Needed: the adapter between an electric motor and the plywood bulkhead that carries it, in the tail of a small drone.

All positions are from the motor's axis.

- Motor: 42 mm in diameter, four M3 threads on a 25 mm circle, on the diagonals. A hub of 8 mm diameter stands 2 mm out of its mounting face.
- Bulkhead: flat, with four M3 threads at radius 26, also on the diagonals. The motor is already on the adapter when these screws go in from the motor's side; their heads are 5.5 mm across.
- The bulkhead has air and cable slots straight above, below, left and right, from radius 19 to 29. They must stay open.
- The bay round the motor has a radius of 32 mm.
- Loads: 25 N thrust toward the bulkhead, 0.62 N m torque, and 1.1 N m of bending in a hard landing.
- Warm, dusty airflow. Make 1,000 a year.

Two bolt circles and four slots to keep open lead to a cross. Its arms lie on the diagonals, where both sets of screws are, and the air passes between them. The central disc has a radius of 18 mm, just inside the slots.

Each arm is 10 mm wide and ends at radius 31, 1 mm inside the bay. The outer holes at radius 26 put the screw heads 2.2 mm clear of the motor, so a key reaches them with the motor in place.

The motor's screws enter from the bulkhead side, so their heads must lie flush. They are countersunk to 6.9 mm, which leaves 1.25 mm of straight hole in the 3 mm plate. A 10 mm hole at the centre clears the hub.

In the landing case an outer screw carries about 15 N, 8 mm from the disc: 120 / 15 mm³ = 8 MPa. Aluminium 6061-T6 has ample strength and conducts heat from the motor. Outline and holes are laser-cut, and the countersinks follow in a second operation.

The model, in FreeCAD:

```python
"""Motor cross."""

import math
import FreeCAD as App
import Part
from FreeCAD import Vector

CROSS_T, CROSS_R, COUNTERSINK_D, MOTOR_PCD = 3, 26, 6.9, 25  # four M3 on a 25 mm circle, as on 42 mm outrunners

HUB_R, ARM_R, FILLET_R = 18, 5, 2
Z = Vector(0, 0, 1)


def polar(radius, angle, z=0):
    a = math.radians(angle)
    return Vector(radius * math.cos(a), radius * math.sin(a), z)


# One arm along +x, with the fillets to the hub and the hub arc up to the next arm
fillet_y = ARM_R + FILLET_R
fillet_x = math.sqrt((HUB_R + FILLET_R) ** 2 - fillet_y ** 2)
fillet_angle = math.degrees(math.atan2(fillet_y, fillet_x))
upper_mid = Vector(fillet_x, fillet_y, 0) + polar(FILLET_R, 225 + fillet_angle / 2)
lower_mid = Vector(upper_mid.x, -upper_mid.y, 0)

hub_low = polar(HUB_R, -fillet_angle)
hub_high = polar(HUB_R, fillet_angle)
root_low = Vector(fillet_x, -ARM_R, 0)
root_high = Vector(fillet_x, ARM_R, 0)
tip_low = Vector(CROSS_R, -ARM_R, 0)
tip_high = Vector(CROSS_R, ARM_R, 0)

arm = [
    Part.Arc(hub_low, lower_mid, root_low).toShape(),
    Part.LineSegment(root_low, tip_low).toShape(),
    Part.Arc(tip_low, Vector(CROSS_R + ARM_R, 0, 0), tip_high).toShape(),
    Part.LineSegment(tip_high, root_high).toShape(),
    Part.Arc(root_high, upper_mid, hub_high).toShape(),
    Part.Arc(hub_high, polar(HUB_R, 45), polar(HUB_R, 90 - fillet_angle)).toShape(),
]

turns = (45, 135, 225, 315)
outline = Part.Wire([edge.rotated(Vector(0, 0, 0), Z, turn) for turn in turns for edge in arm])
part = Part.Face(outline).extrude(Vector(0, 0, CROSS_T))

holes = [Part.makeCylinder(5, CROSS_T + 2, Vector(0, 0, -1))]
sink_depth = (COUNTERSINK_D - 3.4) / 2  # 90 degree countersink, open at the bottom face
for turn in turns:
    holes.append(Part.makeCylinder(3.4 / 2, CROSS_T + 2, polar(CROSS_R, turn, -1)))
    holes.append(Part.makeCylinder(3.4 / 2, CROSS_T + 2, polar(MOTOR_PCD / 2, turn, -1)))
    holes.append(Part.makeCone(COUNTERSINK_D / 2, 3.4 / 2, sink_depth, polar(MOTOR_PCD / 2, turn)))

for hole in holes:
    part = part.cut(hole)

result = part
Part.show(result)
```
